- The band round a servo's motor, between two plastic pieces. It must carry 2.5 W from the motor to the air while a load is held; the controller lowers the current from 60 °C and cuts it at 70 °C.
- Datum: lower end face, middle of the outline; x runs towards the output.
- Height 12, outline 40.5 x 20.5, flush with both neighbours.
- Motor: 17 mm across, axis at x -9.75, through the full height. Others locate it, so this piece must not.
- Each neighbour has a step 0.57 high, 37.8 x 17.8 overall, and lugs 1.7 long on the same outline, at x 1.7 to 13.7 on the sides and 3.1 to 4.3 off centre at the ends. The lugs position this piece.
- A rubber cord of 0.8 lies outside each step and must be squeezed by about a fifth.
- Four 2 mm screws pass at (±17.5, ±7.5), 160 N each.
- A sensor with its bosses, 9.4 long and 16.7 across, hangs at x 10. Two 2 mm legs pass through at (15.9, ±3.4).
- Mud and spray outside; 50,000 a year.

Heat decides the material, and a section that never changes over 12 mm decides the process: 6063 extruded, sawn, milled at the ends and in the seat, and anodised.

The band does not pass on 2.5 W steadily in still air. Its outside is 14.5 cm², which at 12 W/m²K sheds 0.6 W at 60 °C in air of 25 °C; 2.5 W would take 60 cm², and the flush outline leaves no room for fins. The rest warms the servo until the controller lowers the current. The motor's 20 g and the band's 7 g take up about 15 J/K, or 525 J from 25 to 60 °C; at 2.5 W, less 0.3 W shed on the way, that lasts about four minutes. The current then settles at about half, since the heat goes with its square, and the torque halves with it, so the full load may push the horn back.

No form of this band cures that within the brief, so the need is missed and the choice is the lead engineer's: limit the full load to a few minutes from cold, halve the load that is to be held steadily, or give up the flush outline for fins.

The motor's seat is 17.3 mm, which leaves 0.15 mm all round for thermal compound and keeps the seat from fighting the motor's own location. A 1.4 mm web closes the seat towards the sensor's bay. On the motor's far side the seat opens into a 2.65 mm slot whose ends pass two of the screws. The other two run in 2.5 mm channels, slit open to the bay.

An extruded wall is not accurate enough to position the lugs. It is therefore extruded 1.4 mm thick and milled to 1.25 mm only where they bear, 2 mm deep, for 0.1 mm of play a side. Both ends are sunk 0.62 mm inside a 0.4 mm rim. The rims meet the neighbours metal to plastic and so set the cord's squeeze at 22%.

The model, in FreeCAD:

```python
"""Middle case."""

import FreeCAD as App
import Part
from FreeCAD import Vector

LENGTH = 40.5
WIDTH = 20.5
CORNER_R = 0.9
CASE_Z = 6
DECK_Z = 18
WALL = 1.3
PLAY = 0.05
LUG_PLAY = 0.1
RIM = 0.4
RIM_R = 1.1
GLAND_H = 0.62
SIDE_LUG = (1.7, 13.7)
END_LUG = (3.1, 4.3)
WALL_STOCK = 0.15
REGISTER_H = 2
CASE_WALL = WALL + PLAY - LUG_PLAY
SCREW_X, SCREW_Y = 17.5, 7.5  # set by the neighbours' screw holes
# the gears are here only for their centre distances, which place the motor
MODULE_2, PINION_2, WHEEL_3 = 0.4, 10, 35  # module and teeth
MODULE_3, PINION_3, WHEEL_4 = 0.5, 10, 33
OUT_X = 10
MID_X = OUT_X - MODULE_3 * (PINION_3 + WHEEL_4) / 2
MOTOR_X = MID_X - MODULE_2 * (PINION_2 + WHEEL_3) / 2
SEAT_D, SEAT_WALL, SEAT_MOUTH_X, BAY_X = 17.3, 1.4, -16.2, -3.8  # the upper neighbour locates the motor; thermal compound fills the seat's gap
CHANNEL_D, CHANNEL_WALL, CHANNEL_SLIT, PROFILE_R = 2.5, 1.2, 1.5, 0.4


def upright_edges(shape, height):
    return [e for e in shape.Edges if e.BoundBox.ZLength > height / 2]


def rounded_box(length, width, height, radius, x=0, y=0, z=0):
    """A box centred on x and y that stands on z, with its upright edges rounded."""
    box = Part.makeBox(length, width, height, Vector(x - length / 2, y - width / 2, z))
    return box.makeFillet(radius, upright_edges(box, height))


def plan(z, height, inset=0, radius=CORNER_R):
    """The case's outline from height z up, drawn in by inset."""
    return rounded_box(LENGTH - 2 * inset, WIDTH - 2 * inset, height, radius, z=z)


def corner_block(way, height, radius):
    """A square block that fills a corner of the bay and is rounded about the case screw."""
    side = 2 * (radius + 2)
    return rounded_box(side, side, height, radius, SCREW_X + 2, way * (SCREW_Y + 2))


def seat_slot(x, radius, height):
    """The slot across the closed end of the motor's seat."""
    a, b = Vector(x + radius, -SCREW_Y, 0), Vector(x + radius, SCREW_Y, 0)
    c, d = Vector(x - radius, SCREW_Y, 0), Vector(x - radius, -SCREW_Y, 0)
    outline = Part.Wire([
        Part.LineSegment(a, b).toShape(),
        Part.Arc(b, Vector(x, SCREW_Y + radius, 0), c).toShape(),
        Part.LineSegment(c, d).toShape(),
        Part.Arc(d, Vector(x, -SCREW_Y - radius, 0), a).toShape(),
    ])
    return Part.Face(outline).extrude(Vector(0, 0, height))


def case_profile(height):
    """The extruded section: a sleeve with the motor's seat and four open screw channels."""
    inner_x, inner_w = LENGTH / 2 - CASE_WALL - WALL_STOCK, WIDTH - 2 * (CASE_WALL + WALL_STOCK)
    motor = Vector(MOTOR_X, 0, 0)
    bay = Part.makeBox(inner_x - BAY_X, inner_w, height, Vector(BAY_X, -inner_w / 2, 0))
    bay = bay.cut(Part.makeCylinder(SEAT_D / 2 + SEAT_WALL, height, motor))
    channels = []
    for way in (-1, 1):
        bay = bay.cut(corner_block(way, height, CHANNEL_D / 2 + CHANNEL_WALL))
        screw = Vector(SCREW_X, way * SCREW_Y, 0)
        slit = Part.makeBox(2 * CHANNEL_D, CHANNEL_SLIT, height, Vector(-2 * CHANNEL_D, -CHANNEL_SLIT / 2, 0))
        slit.rotate(Vector(0, 0, 0), Vector(0, 0, 1), way * 45)
        slit.translate(screw)
        channels += [slit, Part.makeCylinder(CHANNEL_D / 2, height, screw)]
    bay = bay.multiFuse(channels).removeSplitter()

    seat = Part.makeCylinder(SEAT_D / 2, height, motor)
    slot = seat_slot((SEAT_MOUTH_X - inner_x) / 2, (inner_x + SEAT_MOUTH_X) / 2, height)
    seat = seat.fuse(slot).removeSplitter()

    profile = plan(0, height).cut(bay).cut(seat).removeSplitter()

    def sharp(p):
        """True at the corners of the voids, but not where their lines run smoothly on."""
        blended = abs(abs(p.y) - SCREW_Y) < 0.01 or abs(abs(p.x) - SCREW_X) < 0.01
        return 0.01 < abs(p.y) < WIDTH / 2 - CASE_WALL and not blended

    return profile.makeFillet(PROFILE_R, [e for e in upright_edges(profile, height) if sharp(e.CenterOfMass)])


def registers():
    """The pockets that bring the wall to size for the lugs, as x, length and width"""
    run_out = RIM_R + LUG_PLAY
    sides = (sum(SIDE_LUG) / 2, SIDE_LUG[1] - SIDE_LUG[0] + 2 * run_out, WIDTH - 2 * CASE_WALL)
    return [sides, *((way * (LENGTH / 2 - CASE_WALL - run_out), 2 * run_out, 2 * (END_LUG[1] + run_out)) for way in (-1, 1))]


def make_middle_case():
    height = DECK_Z - CASE_Z
    case = case_profile(height)
    # Each end is sunk inside a rim, for its joint ring
    case = case.cut(plan(0, GLAND_H, RIM, RIM_R))
    case = case.cut(plan(height - GLAND_H, GLAND_H, RIM, RIM_R))
    for z in (0, height):
        for x, length, width in registers():
            case = case.cut(rounded_box(length, width, 2 * REGISTER_H, RIM_R, x, z=z - REGISTER_H))
    return case.removeSplitter()


result = make_middle_case()
Part.show(result)
```
